A drone's arm forks here into two branches that fold. Measure from the fork's centre, x outward. The arm is a carbon tube 40 mm outside and 38 mm inside, ending at x = -28. A 5 mm upright pin crosses it at x = -50. The branches leave at 60° to either side, each with a rotor 462 mm out that lifts up to 57 N.

Each branch ends in a 32 mm round nose that starts 36 mm out. Its ear, 26 mm high with bushes, turns on a 6 mm upright pin 36 mm out and 25 mm toward the arm. A collar with a 5° cone, 40.2 mm at 52.5 mm out, must lock the open branch. A heel 18 mm from the pin must stop one branch at 80°, the other at 64°; the collar, 13 mm past the pin, holds it there. Cables pass through, and an antenna base with an M20 x 1 thread stands on top. A cover closes the underside with four M3 screws: two at x = 35.5, 24 mm to either side, and two at x = -12, 31 mm to either side. 300 a year, outdoors.

Everything meets in one small block, so I mill it from solid 6061-T6, 43 mm high. Each ear lies in a 26.2 mm slot, which leaves two lugs of 8.4 mm to hold the pin at both ends.

Opposite each pin, a half-round lip receives the nose and carries the collar's cone outside. The lip's flats make the collar bear opposite the hinge, where it pulls the joint shut. Lobes on the lugs give the collar its seat on a folded branch, and a raised pad stops the 64° branch sooner.

A 37.7 mm spigot goes 40 mm into the arm. At its pin holes both rotors give 114 N x 281 mm = 32 N m, about 18 MPa in the remaining section. The block is hollowed from below, so wires can be divided and reached by hand. The 4.5 mm roof left above holds the antenna's thread.

The part in FreeCAD (millimetres):

```python
"""Junction."""

import math
import FreeCAD as App
import Part
from FreeCAD import Vector

FORK = 60  # each branch from its boom's line
BOND = 0.3
LEAD_IN = 0.5
PITCH = {3: 0.5, 4: 0.7, 5: 0.8}
FACE_S = 36
NOSE_D = 32
CABLE_BORE = 26
NOSE_BORE, THROAT_DEPTH = NOSE_D + 0.1, 20
HINGE_Y = 25
HINGE_D = 6
EAR_T = 24
EAR_R = 7
EAR_GAP = 0.5
BUSH_FLANGE = 1
FOLDS = (80, 64)  # facing branches cross: those of the anticlockwise rotors fold first, the others lie outside them
HEEL_R = 18
LOBE_ALONG, LOBE_ACROSS = 13, (-4, -10)  # the lugs' lobes from the pin, as the folded branch sees them
COLLAR_S = 46
COLLAR_TRAVEL = 7
COLLAR_DRAW = 2.5  # how much further the collar can go, to take up play and wear
JUNCTION_H, JUNCTION_BACK, JUNCTION_ROOF = 43, -28, 4.5
CHEEK_S, CHEEK_Y = COLLAR_S - COLLAR_DRAW, (-22, -3)
LIP_D, LIP_END, LIP_TAPER = 40.2, COLLAR_S + COLLAR_TRAVEL - 0.5, 5  # the collar wedges on this cone
LIP_H = 35  # flats relieve the lip's horns, so that it bears opposite the hinge
LUG_R, LUG_FILLET = EAR_R + EAR_GAP, 6.2
LUG_GAP = EAR_T + 2 * BUSH_FLANGE + 0.2
EAR_SLOT_Y, EAR_SLOT_R, EAR_SLOT_DEPTH = 9, 4.2, 11
JUNCTION_ROOM = [(38, 15), (4, 35), (-24, 17)]
JUNCTION_ROOM_R = 7
COVER_SCREWS = [(35.5, 24), (-12, 31)]
COVER_THREAD_L = 7
SPIGOT_L, SPIGOT_BORE, SPIGOT_DEPTH, SPIGOT_PIN_X = 40, 33, 52, -50
ANTENNA_THREAD = 20
BOOM_D, BOOM_WALL = 40, 1
X_DIR, Z_DIR = Vector(1, 0, 0), Vector(0, 0, 1)


def sin(angle):
    return math.sin(math.radians(angle))


def cos(angle):
    return math.cos(math.radians(angle))


def tan(angle):
    return math.tan(math.radians(angle))


def turned_by(point, angle):
    return (point[0] * cos(angle) - point[1] * sin(angle), point[0] * sin(angle) + point[1] * cos(angle))


def both_sides(points):
    """The points, then their mirror images across y = 0 on the way back."""
    return [*points, *((x, -y) for x, y in reversed(points))]


def tapped_hole(d, depth, base):
    """A blind thread up from its base, with its core hole three pitches deeper."""
    thread = Part.makeCylinder(d / 2, depth, base)
    core = Part.makeCylinder((d - PITCH[d]) / 2, depth + 3 * PITCH[d], base)
    return thread.fuse(core).removeSplitter()


def through_hole(d, x, y):
    return Part.makeCylinder(d / 2, 2 * JUNCTION_H, Vector(x, y, -JUNCTION_H))


HINGE = (FACE_S, HINGE_Y)
HINGES = both_sides([turned_by(HINGE, FORK)])
SIDE_ANGLE = 180 - FORK + math.degrees(math.atan2(HINGES[0][1] - JUNCTION_H / 2, HINGES[0][0] - JUNCTION_BACK))  # the junction's side, from the open branch
HEEL_ANGLE = SIDE_ANGLE - FOLDS[0]


def from_hinge(point, angle=0):
    x, y = turned_by(point, angle)
    return (FACE_S + x, HINGE_Y + y)


def lip_d(s):
    return LIP_D + 2 * (LIP_END - s) * tan(LIP_TAPER)


BRANCH_SEATS = [  # the second branch is the first, turned over
    App.Placement(Vector(0, 0, 0), App.Rotation(Z_DIR, FORK)),
    App.Placement(Vector(0, 0, 0), App.Rotation(Z_DIR, -FORK) * App.Rotation(X_DIR, 180)),
]
SPIGOT_D = BOOM_D - 2 * BOOM_WALL - BOND


def lug_lobe(fold):
    """Screwed forward on the folded branch, the collar seats on this lobe and holds the heel on its stop."""
    flat = [(LOBE_ALONG, across) for across in LOBE_ACROSS[::-1]]
    tangents = [turned_by((LUG_R, 0), math.degrees(math.atan2(y, x) + way_round * math.acos(LUG_R / math.hypot(x, y)))) for (x, y), way_round in zip(flat, (-1, 1))]
    return [from_hinge(point, fold) for point in (tangents[0], *flat, tangents[1])]


def lug_arc(start, end, hinge):
    """The lug's round from start to end, the short way."""
    middle = (start - hinge) + (end - hinge)
    middle.normalize()
    return Part.Arc(start, hinge + middle * LUG_R, end).toShape()


def junction_body():
    # the foot's slope ends where it meets the lug's round
    facing = math.degrees(math.atan2(1.2, 4 - 2.2)) - 90
    foot_angle = facing - math.degrees(math.acos((2.2 * cos(facing) - LUG_R * sin(facing)) / LUG_R))
    lug_foot = [(FACE_S, HINGE_Y - LUG_R), (FACE_S + 2.2, HINGE_Y - LUG_R), from_hinge((LUG_R, 0), foot_angle)]
    edges, fronts, backs, crooks = [], [], [], []
    for hand, fold in zip((1, -1), FOLDS):  # the branch that folds less lands on a raised pad

        def placed(points):
            return [Vector(x, hand * y, 0) for x, y in (turned_by(point, FORK) for point in points)]

        hinge = placed([HINGE])[0]
        cheek = placed([(CHEEK_S, CHEEK_Y[0]), (CHEEK_S, CHEEK_Y[1]), (FACE_S, CHEEK_Y[1]), *lug_foot])
        lobe = placed(lug_lobe(fold))
        pad = [from_hinge((HEEL_R + 1, 0), HEEL_ANGLE + fold)] if fold < FOLDS[0] else []
        side = placed([from_hinge((LUG_R, 0), HEEL_ANGLE + fold), *pad])
        side.append(Vector(JUNCTION_BACK, hand * JUNCTION_H / 2, 0))
        edges += Part.makePolygon(cheek).Edges
        edges.append(lug_arc(cheek[-1], lobe[0], hinge))
        edges += Part.makePolygon(lobe).Edges
        edges.append(lug_arc(lobe[-1], side[0], hinge))
        edges += Part.makePolygon(side).Edges
        fronts.append(cheek[0])
        backs.append(side[-1])
        crooks.append(side[0])
    edges.append(Part.makeLine(*fronts))
    edges.append(Part.makeLine(*backs))
    plan = Part.Face(Part.Wire(Part.sortEdges(edges)[0]))
    body = plan.translated(Vector(0, 0, -JUNCTION_H / 2)).extrude(Vector(0, 0, JUNCTION_H))
    return body.makeFillet(LUG_FILLET, [e for e in body.Edges if any((e.CenterOfMass - crook).Length < 0.01 for crook in crooks)])


def junction_room():
    points = [Vector(x, y, -JUNCTION_H / 2) for x, y in both_sides(JUNCTION_ROOM)]
    room = Part.Face(Part.makePolygon([*points, points[0]])).extrude(Vector(0, 0, JUNCTION_H - JUNCTION_ROOF))
    return room.makeFillet(JUNCTION_ROOM_R, [e for e in room.Edges if e.BoundBox.ZLength > 1])


# the half ring that the collar slides over
lip = Part.makeCone(lip_d(CHEEK_S) / 2, LIP_D / 2, LIP_END - CHEEK_S, Vector(CHEEK_S, 0, 0), X_DIR)
lip = lip.common(Part.makeBox(2 * LIP_END, LIP_D + CHEEK_Y[1], LIP_H, Vector(0, -LIP_D, -LIP_H / 2)))

# room for the sleeve's nose, its ear and the cables
nose = Part.makeCylinder(NOSE_BORE / 2, LIP_END - FACE_S, Vector(FACE_S, 0, 0), X_DIR)
throat = Part.makeCylinder(CABLE_BORE / 2, THROAT_DEPTH, Vector(FACE_S - THROAT_DEPTH, 0, 0), X_DIR)
ear_slot = Part.makeBox(LIP_END - FACE_S + EAR_SLOT_DEPTH, 2 * HINGE_Y, LUG_GAP, Vector(FACE_S - EAR_SLOT_DEPTH, EAR_SLOT_Y, -LUG_GAP / 2))
ear_slot = ear_slot.makeFillet(EAR_SLOT_R, [e for e in ear_slot.Edges if e.BoundBox.XLength > 1])
seat = nose.multiFuse([throat, ear_slot]).removeSplitter()

spigot = Part.makeCylinder(SPIGOT_D / 2, SPIGOT_L, Vector(JUNCTION_BACK - SPIGOT_L, 0, 0), X_DIR)
spigot = spigot.makeChamfer(LEAD_IN, [e for e in spigot.Edges if e.CenterOfMass.x < JUNCTION_BACK - SPIGOT_L + 0.1])

lips = [lip.transformed(place.toMatrix()) for place in BRANCH_SEATS]
junction = junction_body().multiFuse([spigot, *lips]).removeSplitter()
for place in BRANCH_SEATS:
    junction = junction.cut(seat.transformed(place.toMatrix()))
junction = junction.cut(junction_room())
junction = junction.cut(Part.makeCylinder(SPIGOT_BORE / 2, SPIGOT_DEPTH, Vector(JUNCTION_BACK - SPIGOT_L, 0, 0), X_DIR))
junction = junction.cut(through_hole(ANTENNA_THREAD, 0, 0))
for x, y in HINGES:
    junction = junction.cut(through_hole(HINGE_D, x, y))
junction = junction.cut(through_hole(5, SPIGOT_PIN_X, 0))
for x, y in both_sides(COVER_SCREWS):
    junction = junction.cut(tapped_hole(3, COVER_THREAD_L, Vector(x, y, -JUNCTION_H / 2)))

result = junction.removeSplitter()
Part.show(result)
```
